This part carries the front of a 192 kg floor robot on two castors. Measure x from the centreline, y forward from its rear face, z from the floor.

- Castor plates bolt up against z = 100, centred at x = ±205, y = 48, with M8 holes 61.5 × 51.5 mm apart.
- Each castor brings up to 700 N, 30 mm ahead of or behind its swivel.
- It joins the chassis plate's underside at z = 230, and two upright rails behind it at x = ±190.
- Above z = 175 it passes a 412 mm wide opening in the bumper. Lower down, 540 mm is free.
- A lidar bracket stands on it: four M5 screws at x = ±52, y = 46 and 74.
- Two switches, 30 mm wide and reaching y = 103, take M4 screws 20 mm apart about x = ±118, y = 69.
- In a collision, bumper posts land at x = ±140, y = 87, z = 90 to 108.
- Wet floors; 1,000 a year.

The castors need a level seat 130 mm below the chassis, so one bent angle does both jobs: a shelf and an upright that is welded to plate and rails. It is laser-cut from 5 mm S235 and powder coated after welding.

The worst load is a castor turned forward: 700 N acts 73 mm ahead of the upright, which makes 51 N m. Spread over about 120 mm of shelf, that is some 100 MPa, against a yield of 235 MPa.

The shelf is 500 mm wide for the castors. The upright narrows to 400 mm, 65 mm above the shelf's underside, to pass the bumper's opening. The shelf ends at 87 mm, so its front edge meets the bumper posts. Two tabs reach 16 mm further and support the switches. Lidar and switch holes are tapped in the plate, so they need no nuts; the castor holes are drilled 9 mm.

The part in build123d (millimetres):

```python
"""Castor beam. It is drawn with y = 0 at its rear face and forward as -y, and with z = 0 at the shelf's underside, the brief's z = 100.
The y constants count from the robot's middle, which puts the rear face at -285; the height constants count from the floor."""

from math import cos, radians, sin
from build123d import *

SIDES = (-1, 1)
CLEAR = {3: 3.4, 4: 4.5, 5: 5.5, 6: 6.6, 8: 9}
STEEL = 5
BODY_Z0 = 235
CHASSIS_Z = BODY_Z0 - STEEL
BEAM_Y0, BEAM_Y1, BEAM_W = -372, -285, 500
RAIL_X = 190
CASTOR_X = 205
CASTOR_Y = -333
CASTOR_H = 100
CASTOR_HOLES = [(s * 30.75, t * 25.75) for s in SIDES for t in SIDES]
LIDAR_Y = -345
LIDAR_FEET = [(s * 52, t * 14) for s in SIDES for t in SIDES]
BUMP_X = 118
BUMP_Y = -354
BUMP_SCREWS = [(s * 10, 0) for s in SIDES]


def frame(origin, z=(0, 0, 1), x=None):
    """A plane from its origin and normal; its x runs along the product's x where it can."""
    return Plane(origin=origin, z_dir=z, x_dir=x or ((0, 1, 0) if abs(Vector(z).normalized().X) > 0.5 else (1, 0, 0)))


def level(z, xy=(0, 0), turn=0):
    return frame((*xy, z), x=(cos(radians(turn)), sin(radians(turn)), 0))


def shifted(points, by):
    return [(x + by[0], y + by[1]) for x, y in points]


def outline(corners, plane=Plane.XY):
    """The sketch of an outline of corners (u, v) or (u, v, radius)."""
    with BuildSketch(plane) as sketch:
        with BuildLine():
            Polyline(*[c[:2] for c in corners], close=True)
        make_face()
        for c in corners:
            if len(c) > 2 and c[2]:
                fillet(sketch.vertices().sort_by_distance((c[0], c[1], 0))[0], c[2])
    return sketch.sketch


def both_sides(half):
    """An outline from its right half."""
    return list(half) + [(-c[0], *c[1:]) for c in reversed(half)]


def pad(w, h, r, xy=(0, 0), plane=Plane.XY):
    """The sketch of a rectangle with round corners."""
    with BuildSketch(plane) as sketch:
        with Locations(xy):
            RectangleRounded(w, h, r) if 2 * r < min(w, h) else SlotOverall(max(w, h), min(w, h), rotation=90 * (h > w))
    return sketch.sketch


def discs(d, points=((0, 0),), plane=Plane.XY):
    with BuildSketch(plane) as sketch:
        with Locations(*points):
            Circle(d / 2)
    return sketch.sketch


def folded(path, t, plane):
    """The section of a bent sheet: the metal lies left of the path, and the inner radius is 1.25 t."""
    points = [Vector(p) for p in path]
    ways = [(b - a).normalized() for a, b in zip(points, points[1:])]
    near, far = [], []
    for p, a, b in zip(points, ways[:1] + ways, ways + ways[-1:]):
        q, turn = p + Vector(-a.Y - b.Y, a.X + b.X) * t / (1 + a.dot(b)), a.cross(b).Z
        near.append((p.X, p.Y, (abs(turn) > 0.01) * t * (1.25 + (turn > 0))))
        far.append((q.X, q.Y, (abs(turn) > 0.01) * t * (1.25 + (turn < 0))))
    return outline(near + far[::-1], plane)


def holes(d, points=((0, 0),), plane=Plane.XY, deep=10.0, above=1.0):
    """Holes that go into a plane."""
    extrude(discs(d, points, plane.offset(above)), deep + above, dir=-plane.z_dir, mode=Mode.SUBTRACT)


def slab(w, h, r, z0, z1, xy=(0, 0), plane=Plane.XY, mode=Mode.ADD):
    extrude(pad(w, h, r, xy, plane.offset(z0)), z1 - z0, dir=plane.z_dir, mode=mode)


high = CHASSIS_Z - CASTOR_H
with BuildPart() as beam:
    extrude(folded([(BEAM_Y0 - BEAM_Y1, 0), (0, 0), (0, high)], STEEL, Plane.YZ), BEAM_W / 2, both=True)
    extrude(outline(both_sides([(BEAM_W / 2, 0), (BEAM_W / 2, 35), (RAIL_X + 10, 65), (RAIL_X + 10, high)]), Plane.XZ), 100, both=True, mode=Mode.INTERSECT)
    shelf = level(STEEL, (0, -BEAM_Y1))
    for s in SIDES:
        slab(30, 40, 4, -STEEL, 0, (s * BUMP_X, BUMP_Y - 14), shelf)
        holes(CLEAR[8], shifted(CASTOR_HOLES, (s * CASTOR_X, CASTOR_Y)), shelf)
        holes(4, shifted(BUMP_SCREWS, (s * BUMP_X, BUMP_Y)), shelf)
    holes(5, shifted(LIDAR_FEET, (0, LIDAR_Y)), shelf)

result = beam.part
```
